This plate holds the lower cutting edges of a progressive die for oval flanges: 96 x 52 mm, R26 sides, R13 ends, 1.5 mm mild steel. Origin: the tool's centre; x runs with the strip.

- Punches: 30 mm at (-55, 0); 9 mm at (-55, ±35); blanking at (55, 0), long axis in y. Pilots, 8.9 mm, at (0, ±35) may pierce after a misfeed. Clearance 0.12 mm a side.
- Slugs and flanges fall through.
- Guide bushings, 24 mm: (±95, ±130).
- Lifters, 20 mm with 23 x 5 mm heads, 25 mm long, rise 4 mm: (-100, ±36), (100, ±49.5).
- Shoe below, under a plate: 12 mm dowels (0, ±100); M10 threads (±40, ±132), (±105, ±88).
- Strip guides on top, y = ±64.25: M8 screws into the shoe at x = -110, 0; 8 mm dowels at x = -90, -20.
- Load 276 kN; five 0.2 mm sharpenings.
- 20 yearly.

The edges must stay sharp and in place through five sharpenings. One plate of D2, hardened to 60 HRC, carries them all, so no insert can shift; a chipped edge then costs the whole plate. It is milled and drilled soft, hardened and ground, and the openings are wire-cut.

The die sizes the blank, so that opening has the flange's exact outline. The punch sizes a hole, so the round openings are 30.24 and 9.24 mm.

Each cutting land is 8 mm deep, and 7 mm remains after 1 mm of grinding. Below it the openings widen by 1.4 to 1.5 mm a side, so only about five pieces (8 / 1.5) stick in the land. The reliefs have 1 mm radii at their roots, because sharp corners could crack in quenching.

The hard plate has no threads: all screws pass through to the shoe. M10 heads sit 4 mm deep, clear of the grinding. The lifters' pockets are 25 mm wide and 13 mm deep from below. They stop the heads at 4 mm of lift and leave 16 mm of guiding bore. Grinding lowers the face but not these stops, so the lift would grow to 5 mm after five sharpenings. At each sharpening, every lifter therefore needs a 0.2 mm shim ring, 20 mm inside and 23 mm outside, between its head and the pocket's floor.

The part in CadQuery (millimetres):

```python
"""Die plate."""

import math
import cadquery as cq


def four(x, y):
    return [(-x, -y), (x, -y), (x, y), (-x, y)]


def two(x, y):
    return [(x, -y), (x, y)]


CLEAR = {8: 9, 10: 11, 12: 13.5}
CBORE = {8: 15, 10: 18, 12: 20}
CBORE_DEPTH = 14
EDGE, ROOT_R = 1, 1  # chamfer on the plate's upright corners; radius at the floors of its recesses
SHEET = 1.5
CLEARANCE = 0.08 * SHEET  # a side
FLANGE_R, FLANGE_END_R, FLANGE_BORE, FLANGE_HOLE, FLANGE_HOLE_Y = 26, 13, 30, 9, 35
FLANK = math.asin((FLANGE_R - FLANGE_END_R) / FLANGE_HOLE_Y)
FEED, STRIP_W, STRIP_PLAY = 55, 102, 0.25
BORE_PLACE = [(-FEED, 0)]  # station 1, piercing
PIERCE_PLACES = two(-FEED, FLANGE_HOLE_Y)
PILOT_PLACES = two(0, FLANGE_HOLE_Y)  # station 2, piloting
BLANK_X = FEED  # station 3, blanking
START_X = -FEED / 2  # a new strip's end at the first hit, so that no punch makes half a cut
PLATE_L = 305
DIE_T = 29
PLATE_W = 250
STACK_SCREWS = four(40, 132) + four(105, 88)  # M10
STACK_DOWELS = two(0, 100)
DOWEL_D = 12
SMALL_DOWEL_D = 8
PUSH_FIT = 0.02
GUIDE_FIT = 0.06  # the die plate's wire-cut holes for the strip guides' dowels
LAND = 8
RELIEF = 1.5
PINS = four(95, 130)
PIN_BUSH_D = 24
HEAD_H = 5
GUIDE_L = 140
GUIDE_W = 26
GUIDE_X, GUIDE_Y = (GUIDE_L - PLATE_W) / 2, STRIP_W / 2 + STRIP_PLAY + GUIDE_W / 2
FINGER_W = 15
FINGER_X = START_X + FINGER_W / 2
GUIDE_SCREW_XS, GUIDE_DOWEL_XS = (-55, 55), (GUIDE_X - FINGER_X, FINGER_X - GUIDE_X)
GUIDE_SCREWS = [p for x in GUIDE_SCREW_XS for p in two(GUIDE_X + x, GUIDE_Y)]
GUIDE_DOWELS = [p for x in GUIDE_DOWEL_XS for p in two(GUIDE_X + x, GUIDE_Y)]
LIFTER_X, ENTRY_LIFTER_Y = 100, 36
EXIT_LIFTER_Y = (FLANGE_HOLE_Y + FLANGE_END_R + STRIP_W / 2) / 2  # under the unbroken edges of the blanked strip
LIFTERS = two(-LIFTER_X, ENTRY_LIFTER_Y) + two(LIFTER_X, EXIT_LIFTER_Y)
LIFTER_D = 20
LIFTER_L = 25
LIFT = 4
LIFTER_POCKET = 25
LIFTER_POCKET_DEPTH = DIE_T - LIFTER_L + HEAD_H + LIFT


def slab(width, length, thickness, corner=EDGE):
    """A plate on z = 0 with its upright corners broken."""
    return (
        cq.Workplane("XY")
        .box(width, length, thickness, centered=(True, True, False))
        .edges("|Z")
        .chamfer(corner)
    )


def holes(places, d):
    return cq.Workplane("XY").pushPoints(places).circle(d / 2).extrude(DIE_T)


def recesses(places, d, z, depth):
    """Holes with a radius at the floor, for pieces that are quenched."""
    return (
        cq.Workplane("XY", origin=(0, 0, z))
        .pushPoints(places)
        .circle(d / 2)
        .extrude(-depth if z else depth)
        .faces("<Z" if z else ">Z")
        .edges()
        .fillet(ROOT_R)
    )


def flange(offset, height):
    """The flange's outline, grown by offset, extruded up from z = 0."""
    r, end = FLANGE_R + offset, FLANGE_END_R + offset
    rx, ry = r * math.cos(FLANK), r * math.sin(FLANK)
    ex, ey = end * math.cos(FLANK), FLANGE_HOLE_Y + end * math.sin(FLANK)
    tip = FLANGE_HOLE_Y + end
    return (
        cq.Workplane("XY", origin=(BLANK_X, 0, 0))
        .moveTo(rx, -ry)
        .threePointArc((r, 0), (rx, ry))
        .lineTo(ex, ey)
        .threePointArc((0, tip), (-ex, ey))
        .lineTo(-rx, ry)
        .threePointArc((-r, 0), (-rx, -ry))
        .lineTo(-ex, -ey)
        .threePointArc((0, -tip), (ex, -ey))
        .close()
        .extrude(height)
    )


die = (
    slab(PLATE_W, PLATE_L, DIE_T)
    .cut(flange(RELIEF, DIE_T - LAND).faces(">Z").edges().fillet(ROOT_R))
    .cut(recesses(BORE_PLACE, FLANGE_BORE + 2 * RELIEF, 0, DIE_T - LAND))
    .cut(recesses(PIERCE_PLACES + PILOT_PLACES, FLANGE_HOLE + 2 * RELIEF, 0, DIE_T - LAND))
    .cut(flange(0, DIE_T))  # the die gives a blank its size, the punch a hole
    .cut(holes(BORE_PLACE, FLANGE_BORE + 2 * CLEARANCE))
    .cut(holes(PIERCE_PLACES + PILOT_PLACES, FLANGE_HOLE + 2 * CLEARANCE))
    .cut(holes(PINS, PIN_BUSH_D))
    .cut(holes(LIFTERS, LIFTER_D))
    .cut(recesses(LIFTERS, LIFTER_POCKET, 0, LIFTER_POCKET_DEPTH))
    .cut(holes(STACK_DOWELS, DOWEL_D + PUSH_FIT))
    .cut(holes(GUIDE_DOWELS, SMALL_DOWEL_D + GUIDE_FIT))
    .cut(holes(STACK_SCREWS, CLEAR[10]))
    .cut(recesses(STACK_SCREWS, CBORE[10], DIE_T, CBORE_DEPTH))
    .cut(holes(GUIDE_SCREWS, CLEAR[8]))
)

result = die
```
